Job: keep hose water out of a motor's encoder room, to IP65, where the rear cover meets the rear bracket. Origin on the axis.

The bracket's flat face has four lobes, 76.3 mm across and 47.3 wide, with hollows between them at radius 38.1. Inside is an open recess of 67 mm diameter. The cover presses from a similar edge, 72.8 across inside its lobes and at radius 36.3 in the hollows.

Four cover screws stand at (34.5, 20) and its quarter turns. Round each, a hard stop 5.8 mm across holds the gap at 1.5 mm; it stands on a boss of the cover, 10 mm across, which presses too. Four threaded M4 holes at (35.5, −21) and its quarter turns break through the bracket's face, and water can creep along them; the cover has a ring, 8.6 outside and 5 inside, over each.

Oil mist is possible. 50,000 a year.

Water can come in three ways: past the rim, down the cover's screws and along the M4 threads. One flat piece of soft NBR, cut from 2 mm sheet on a steel-rule die, shuts all three.

In the 1.5 mm gap it is squeezed by 25%, and sheet that is 0.25 mm thin still gets 14%. The outline follows the bracket's lobes and hollows to within 0.1 mm. The inner edge is a plain 67 mm circle, like the recess.

At the cover screws I cut the corner away round each stop, with 0.2 mm to spare, so the rubber runs inboard of the screw and water in its hole stays outside. The band is narrowest there, 3.3 mm. At the M4 holes I do the opposite and cut nothing: the sheet lies over the hole like a lid, and toward the encoder room the cover's ring presses it down over its full width, 1.8 mm. On the two outer sides the sheet reaches only 0.2 mm under the ring, which the die's own error can use up, but water that escapes there only runs back outside.

CAD program (build123d, mm):

```python
"""Cover gasket. Runs inboard of the cover screws, and shuts the M4 holes"""

from build123d import *

FRAME = 80
LOBE, LOBE_R = 51, 3
FLUTE_D, FLUTE_BLEND = 79.8, 5
SHEET_RUBBER = 2
REAR_INSET = 1.7
DISH_D = 67
COVER_SCREW_X = 34.5
COVER_SCREW_Y = 20
STOP_D = 5.8


def quarters(x, y):
    """The same place in each of the four lobes."""
    return [(x, y), (-y, x), (-x, -y), (y, -x)]


def outline(inset=0.0):
    """The motor's outline, drawn in by the inset: four lobes with hollows between them."""
    across, lobe = FRAME - 2 * inset, LOBE - 2 * inset
    with BuildSketch() as sketch:
        Rectangle(across, lobe)
        Rectangle(lobe, across)
        Circle(FLUTE_D / 2 - inset)
        fillet([v for v in sketch.vertices() if max(abs(v.X), abs(v.Y)) < across / 2 - 1], FLUTE_BLEND + inset)
        fillet([v for v in sketch.vertices() if max(abs(v.X), abs(v.Y)) > across / 2 - 0.01], max(LOBE_R - inset, 1))
    return sketch.sketch


notch = STOP_D + 0.4
with BuildPart() as gasket:
    with BuildSketch():
        add(outline(REAR_INSET + 0.1))
        Circle(DISH_D / 2, mode=Mode.SUBTRACT)
        with Locations(*quarters(COVER_SCREW_X + notch / 2, COVER_SCREW_Y + notch / 2)):
            RectangleRounded(2 * notch, 2 * notch, notch / 2, mode=Mode.SUBTRACT)
    extrude(amount=SHEET_RUBBER)

result = gasket.part
```
